Please design the piece that stops a rod seal from being blown out of the front of an air cylinder. The seal is 17 mm across and lies round a 10 mm rod; its wiper boss, 14.1 mm across, has to poke through. In front is a 21 x 1 retaining ring with a 17.4 mm opening. Behind, 1.2 mm from that ring, is the face of the bearing housing. The body's mouth is 21 mm. At the 15 bar proof test the air pushes on the seal with 223 N. Damp and dust reach this spot. 6,000 are needed each year.

The retaining ring's opening is wider than the seal, so a flat washer has to bridge the two. At 6,000 a year a compound die is worth having: it pierces and blanks the washer from brass strip in one stroke. Brass doesn't rust in the damp.

It is 1 mm thick, which leaves 0.2 mm in the gap so that the retaining ring always springs in. The 223 N acts about 0.9 mm inside the ring's edge. The washer only rests on that edge, so it dishes, and its section takes a hoop bending moment of 223 × 0.9 / 2π = 32 N mm. The stress is highest at the hole, 7.15 mm from the axis: 6 × 32 / (1² × 7.15 × ln(20.8 / 14.3)) = 72 MPa. That is low for half-hard brass, which yields at some 300 MPa, but too near the yield of soft brass, so the strip has to be half-hard.

The outside, 20.8 mm, drops into the mouth. The 14.3 mm hole clears the wiper boss by 0.1 mm all round.

The model, in CadQuery:

```python
"""Seal retainer."""

import cadquery as cq

RETAINER_OD, RETAINER_ID, RETAINER_T = 20.8, 14.3, 1

result = (
    cq.Workplane("XY")
    .circle(RETAINER_OD / 2)
    .circle(RETAINER_ID / 2)
    .extrude(-RETAINER_T)
)
```
